- This is the front end of a servo motor. It bolts the motor to the machine and holds the fixed front bearing.
- Datum: mounting face, distances to the rear; angles anticlockwise from the right, seen from the shaft's end.
- Machine side: 130 mm square, pilot 110 h7 × 3 mm, four 9 mm holes on a 145 mm circle at 45° and every 90°.
- Bearing 62 mm across, from 6.5 to 22.5 mm. Its outer ring needs a stop behind it that leaves the 38 mm shaft collar free.
- A retainer, 88.8 mm across, sits in front, in a recess whose floor is at 4 mm. Three M6 screws on a 71 mm circle, at 90° and every 120°, clamp the bearing with about 10 kN in all.
- Frame: seat at 14 mm, bore 120 mm, O-ring cord 1.5 mm; four M5 bolts on a 135 mm circle at 60° and every 90°, 5 mm dowel at 30°.
- Behind: the winding's resin starts at 19.5 mm and has a 74 mm bore; the rotor's 70 mm balance ring starts at 27.5 mm and must turn free.
- Proof loads at the bearing: 3,430 N radial, 980 N to the rear. Torque 28.5 N m.
- 20,000 a year.

The clamp on the bearing, not the shaft load, sizes the stop. I give it a lip 4.2 mm thick with a 55 mm bore. Spread round the 62 mm seat, 10 kN is 51 N/mm; on an arm of about 2.25 mm that bends the lip to some 40 MPa, before the notch effect of its R0.8 root.

At this volume the piece is die-cast in A380, then turned from both sides, drilled and tapped. The bearing's housing has a wall of about 5 mm, and six ribs tie it to the rim. Three bosses between the ribs take the M6 threads, which leave only 1.5 mm of that wall beside the bearing. Pockets cored from behind keep the corners from becoming thick lumps.

The spigot is 119.97 mm across and 5 mm long, with the O-ring's groove in its middle. The M5 threads run through the full 14 mm of the plate.

The model, in FreeCAD:

```python
"""Flange. z = 0 is the mounting face and z points to the shaft's tip, so distances to the rear are negative; y is up."""

import math
import FreeCAD as App
import Part
from FreeCAD import Vector

Z_PILOT = 3
Z_RETAINER = -4  # floor of the retainer's recess
Z_FLANGE = -12
Z_FRAME = -14
Z_FRONT_BEARING = -6.5  # front face
STOCK = 0.5  # on cast faces that are machined
DRAFT = 1  # degrees, on the plate's edge; the cored pockets have twice as much
CORE_DRAFT = 3  # degrees, on the step behind the plate
ROOT_R = 0.6  # of cast ribs, bosses and pockets
LEAD_IN, HOLE_BREAK = 0.5, 0.3
SLIP = 0.03  # play of a spigot, off the male part
SIZE = 130
CORNER_D, CORNER_R = 165, 3
PILOT_D = 110  # h7
MOUNT_PCD, MOUNT_HOLE = 145, 9
TIE_PCD, TIE_ANGLE, TIE_M = 135, 60, 5
DOWEL_ANGLE = 30
DOWEL_D = 5
DOWEL_L = 8
DOWEL_DEPTH = DOWEL_L / 2 + 1
CORED_W, CORED_D, CORED_DEPTH, CORED_ARCS = 3, 4.5, 9.5, ((10, 16), (34, 22), (64, 16))  # start and span
EAR_PIN_PCD, EAR_PIN_ASIDE = 147, 7.4
STEP_INSET = 0.6  # the step behind the flange lies inside the frame's outline
RETAINER_D = 89
SEAM = 0.4
FACE_PCD, FACE_ANGLE, FACE_M = 71, 90, 6
WALL, RIB = 4, 3.5
HUB_D, HUB_LIP_D, HUB_LIP, HUB_ROOT_R = 72, 55, 4.2, 0.8  # the front bearing's housing, whose shoulder bears the face screws' pull
FACE_BOSS_D, FACE_THREAD, FACE_DRILL, Z_RIBS, Z_BOSSES = 11.5, 11.5, 13, -17, -19
SPIGOT_L = 5
SPIGOT_T = 3.2
ORING_GROOVE_W = 2
ORING_GROOVE = 1.15
NOTCH, NOTCH_R, EDGE_R = 22, 11.5, 1.2  # an M8 cap screw's head clears the frame's upper corners by 0.4, and this part's step by 1
LOW_NOTCH, LOW_NOTCH_R = 25, 16  # the lower corners are relieved higher up the flanks
FRONT_BORE = 120
PITCH = {3: 0.5, 4: 0.7, 5: 0.8, 6: 1}
FRONT_BEARING = (30, 62, 16)
Z_FRONT_SHOULDER = Z_FRONT_BEARING - FRONT_BEARING[2]
ORIGIN, Z_AXIS = Vector(0, 0, 0), Vector(0, 0, 1)


def polar(radius, angle):
    return radius * math.cos(math.radians(angle)), radius * math.sin(math.radians(angle))


def circle_of(pcd, count, start):
    return [polar(pcd / 2, start + 360 * k / count) for k in range(count)]


def slope(angle):
    return math.tan(math.radians(angle))


def rounded_wire(corners):
    """A closed wire from (point, corner radius)."""
    edges, spans = [], []
    for k, (p, radius) in enumerate(corners):
        if not radius:
            spans.append((p, p))
            continue
        back = (corners[k - 1][0] - p).normalize()
        ahead = (corners[(k + 1) % len(corners)][0] - p).normalize()
        half = back.getAngle(ahead) / 2
        reach = radius / math.tan(half)
        middle = p + (back + ahead).normalize() * (radius / math.sin(half) - radius)
        spans.append((p + back * reach, middle, p + ahead * reach))
    for k, span in enumerate(spans):
        if len(span) == 3:
            edges.append(Part.Arc(*span).toShape())
        edges.append(Part.LineSegment(span[-1], spans[(k + 1) % len(spans)][0]).toShape())
    return Part.Wire(edges)


def turned(points, angle=360):
    """A turned shape from (radius, z) or (radius, z, corner radius)."""
    section = rounded_wire([(Vector(p[0], 0, p[1]), p[2] if len(p) == 3 else 0) for p in points])
    return Part.Face(section).revolve(ORIGIN, Z_AXIS, angle)


def plate_outline(z, inset=0.0):
    """The square with its corners cut by a circle and rounded."""
    x = SIZE / 2 - CORNER_R
    y = math.sqrt((CORNER_D / 2 - CORNER_R) ** 2 - x ** 2)
    turn = math.degrees(math.atan2(y, x))
    low, high = Vector(x, y, z), Vector(y, x, z)

    def around(centre, angle):
        return centre + Vector(*polar(CORNER_R - inset, angle), 0)

    a, b = around(low, 0), around(low, turn)
    c, d = around(high, 90 - turn), around(high, 90)
    quarter = [
        Part.Arc(a, around(low, turn / 2), b).toShape(),
        Part.Arc(b, Vector(*polar(CORNER_D / 2 - inset, 45), z), c).toShape(),
        Part.Arc(c, around(high, 90 - turn / 2), d).toShape(),
        Part.LineSegment(d, Vector(-a.y, a.x, z)).toShape(),
    ]
    return Part.Wire([e.rotated(ORIGIN, Z_AXIS, 90 * k) for k in range(4) for e in quarter])


def body_outline(z, inset=0.0, draft=0.0):
    """The square with relieved corners, which leave room for the M8 mounting bolts."""
    inset += draft
    edge_r = EDGE_R - draft
    side, x = SIZE / 2 - inset, SIZE / 2 - NOTCH - inset
    low = SIZE / 2 - LOW_NOTCH - inset
    right = [(x, -side, edge_r), (x, -low, LOW_NOTCH_R + inset), (side, -low, edge_r),
             (side, x, edge_r), (x, x, NOTCH_R + inset), (x, side, edge_r)]
    left = [(-px, py, r) for px, py, r in reversed(right)]
    return rounded_wire([(Vector(px, py, z), r) for px, py, r in right + left])


def spigot(bore, z, way):
    """The outside of a spigot that stands on z and enters a bore of the frame, with its O-ring's groove."""
    r, land = (bore - SLIP) / 2, (SPIGOT_L - ORING_GROOVE_W) / 2
    floor = bore / 2 - ORING_GROOVE
    rows = [(r, 0), (r, land), (floor, land), (floor, SPIGOT_L - land), (r, SPIGOT_L - land), (r, SPIGOT_L - LEAD_IN), (r - LEAD_IN, SPIGOT_L)]
    return [(radius, z + way * h) for radius, h in rows]


def fuse_with_roots(body, details):
    """Fuse details to the body and round the edges where they meet it."""
    joined = body.fuse(details).removeSplitter()
    added = Part.makeCompound(details)
    roots = []
    for e in joined.Edges:
        middle = Part.Vertex(e.valueAt((e.FirstParameter + e.LastParameter) / 2))
        if middle.distToShape(added)[0] < 1e-3 and middle.distToShape(body)[0] < 1e-3:
            roots.append(e)
    return joined.makeFillet(ROOT_R, roots)


FLANGE_FRONT = [(PILOT_D / 2, 0), (PILOT_D / 2, Z_PILOT - SEAM), (PILOT_D / 2 - SEAM, Z_PILOT), (RETAINER_D / 2 + SEAM, Z_PILOT),
                (RETAINER_D / 2, Z_PILOT - SEAM), (RETAINER_D / 2, Z_RETAINER), (FRONT_BEARING[1] / 2 + LEAD_IN, Z_RETAINER),
                (FRONT_BEARING[1] / 2, Z_RETAINER - LEAD_IN), (FRONT_BEARING[1] / 2, Z_FRONT_SHOULDER, HUB_ROOT_R), (HUB_LIP_D / 2, Z_FRONT_SHOULDER),
                (HUB_LIP_D / 2, Z_FRONT_SHOULDER - HUB_LIP)]


def cored_pockets():
    """Pockets from behind, with rounded floors."""
    z, top = Z_FRAME - STOCK, Z_FRAME - STOCK + CORED_DEPTH
    inset = CORED_DEPTH * slope(2 * DRAFT)

    def round_core(width, angle):
        return turned([(0, z), (width / 2, z), (width / 2 - inset, top, ROOT_R), (0, top)], angle)

    radius, half = (FRONT_BORE + CORED_W) / 2 + 1.6 * STOCK, CORED_W / 2
    centre = Vector(radius, 0, 0)
    end = round_core(CORED_W, 180).translated(centre)
    cores = []
    for start, span in CORED_ARCS:
        slot = turned([(radius - half, z), (radius + half, z), (radius + half - inset, top, ROOT_R), (radius - half + inset, top, ROOT_R)], span)
        slot = slot.multiFuse([end.rotated(centre, Z_AXIS, 180), end.rotated(ORIGIN, Z_AXIS, span)])
        cores += [slot.rotated(ORIGIN, Z_AXIS, start + 90 * k) for k in range(4)]
    pin = round_core(CORED_D, 360)
    places = [p for aside in (EAR_PIN_ASIDE, -EAR_PIN_ASIDE) for p in circle_of(EAR_PIN_PCD, 4, 45 + aside)] + circle_of(TIE_PCD, 4, DOWEL_ANGLE)
    return cores + [pin.translated(Vector(x, y, 0)) for x, y in places]


def flange_casting():
    """Parted at the mounting face; six ribs tie the bearing's hub to the rim."""
    z_spigot, z_hub = Z_FRAME - SPIGOT_L - STOCK, Z_FRONT_SHOULDER - HUB_LIP
    rim, recess, bore = FRONT_BORE / 2 - SPIGOT_T, RETAINER_D / 2 - STOCK, FRONT_BEARING[1] / 2 - STOCK
    plate = Part.makeLoft([plate_outline(Z_FLANGE, (STOCK - Z_FLANGE) * slope(DRAFT)), plate_outline(STOCK)], True, True)
    z_step = Z_FRAME - STOCK
    step = Part.makeLoft([body_outline(z_step, STEP_INSET, (Z_FLANGE - z_step) * slope(CORE_DRAFT)), body_outline(Z_FLANGE, STEP_INSET)], True, True)
    casting = plate.multiFuse([
        step,
        turned([(0, Z_PILOT + STOCK), (PILOT_D / 2 + STOCK, Z_PILOT + STOCK), (PILOT_D / 2 + 1.5 * STOCK, STOCK), (0, STOCK)]),
        turned([(0, Z_FLANGE), (FRONT_BORE / 2 + 1.5 * STOCK, Z_FLANGE), (FRONT_BORE / 2 + STOCK, z_spigot), (0, z_spigot)]),
        turned([(0, Z_FLANGE), (HUB_D / 2 + WALL, Z_FLANGE), (HUB_D / 2 + WALL, z_hub), (0, z_hub)]),
    ]).removeSplitter()
    casting = casting.cut(turned([(rim + 0.2, z_hub), (rim - 1, Z_PILOT - WALL - 1, 2), (recess + WALL, Z_PILOT - WALL - 1, 2), (recess + WALL - 0.4, Z_RETAINER - WALL, 2),
                                  (HUB_D / 2 + 0.8, Z_RETAINER - WALL, 2), (HUB_D / 2, z_hub)])).removeSplitter()

    low = (RIB - 1) / 2
    high = low + (-Z_RIBS - 1) * slope(2)
    section = Part.makePolygon([Vector(bore, y, z) for y, z in ((-low, Z_RIBS), (low, Z_RIBS), (high, -1), (-high, -1), (-low, Z_RIBS))])
    rib = Part.Face(section).extrude(Vector(rim + 1 - bore, 0, 0))
    casting = fuse_with_roots(casting, [rib.rotated(ORIGIN, Z_AXIS, FACE_ANGLE + 30 + 60 * k) for k in range(6)])

    height = Z_RETAINER - Z_BOSSES
    # the cone's seam faces the axis, inside the hub
    boss = Part.makeCone(FACE_BOSS_D / 2, FACE_BOSS_D / 2 + height * slope(2), height, Vector(-FACE_PCD / 2, 0, Z_BOSSES))
    casting = fuse_with_roots(casting, [boss.rotated(ORIGIN, Z_AXIS, FACE_ANGLE + 180 + 120 * k) for k in range(3)])

    return casting.cut(cored_pockets())  # pockets from behind keep the corners' walls even


def through_hole(radius):
    """A hole through the plate, with its edge broken at the mounting face."""
    return turned([(0, 1), (radius + HOLE_BREAK + 1, 1), (radius, -HOLE_BREAK), (radius, Z_FRAME - 1), (0, Z_FRAME - 1)])


z_spigot, far = Z_FRAME - SPIGOT_L, CORNER_D
flange = flange_casting()
flange = flange.cut(turned([(0, 10), (far, 10), (far, 0), *FLANGE_FRONT, (0, FLANGE_FRONT[-1][1])]))
flange = flange.cut(turned([(far, Z_FRAME), *spigot(FRONT_BORE, Z_FRAME, -1), (PILOT_D / 2, z_spigot), (PILOT_D / 2, z_spigot - 2), (far, z_spigot - 2)]))

mount_hole = through_hole(MOUNT_HOLE / 2)
tie_hole = through_hole(TIE_M / 2)
drill_r = (FACE_M - PITCH[FACE_M]) / 2
face_hole = turned([(0, Z_RETAINER), (FACE_M / 2, Z_RETAINER), (FACE_M / 2, Z_RETAINER - FACE_THREAD), (drill_r, Z_RETAINER - FACE_THREAD),
                    (drill_r, Z_RETAINER - FACE_DRILL), (0, Z_RETAINER - FACE_DRILL)])
holes = [mount_hole.translated(Vector(x, y, 0)) for x, y in circle_of(MOUNT_PCD, 4, 45)]
holes += [tie_hole.translated(Vector(x, y, 0)) for x, y in circle_of(TIE_PCD, 4, TIE_ANGLE)]
holes += [face_hole.translated(Vector(x, y, 0)) for x, y in circle_of(FACE_PCD, 3, FACE_ANGLE)]
holes.append(Part.makeCylinder((DOWEL_D - 0.02) / 2, DOWEL_DEPTH, Vector(*polar(TIE_PCD / 2, DOWEL_ANGLE), Z_FRAME)))
flange = flange.cut(holes)

result = flange.removeSplitter()
Part.show(result)
```
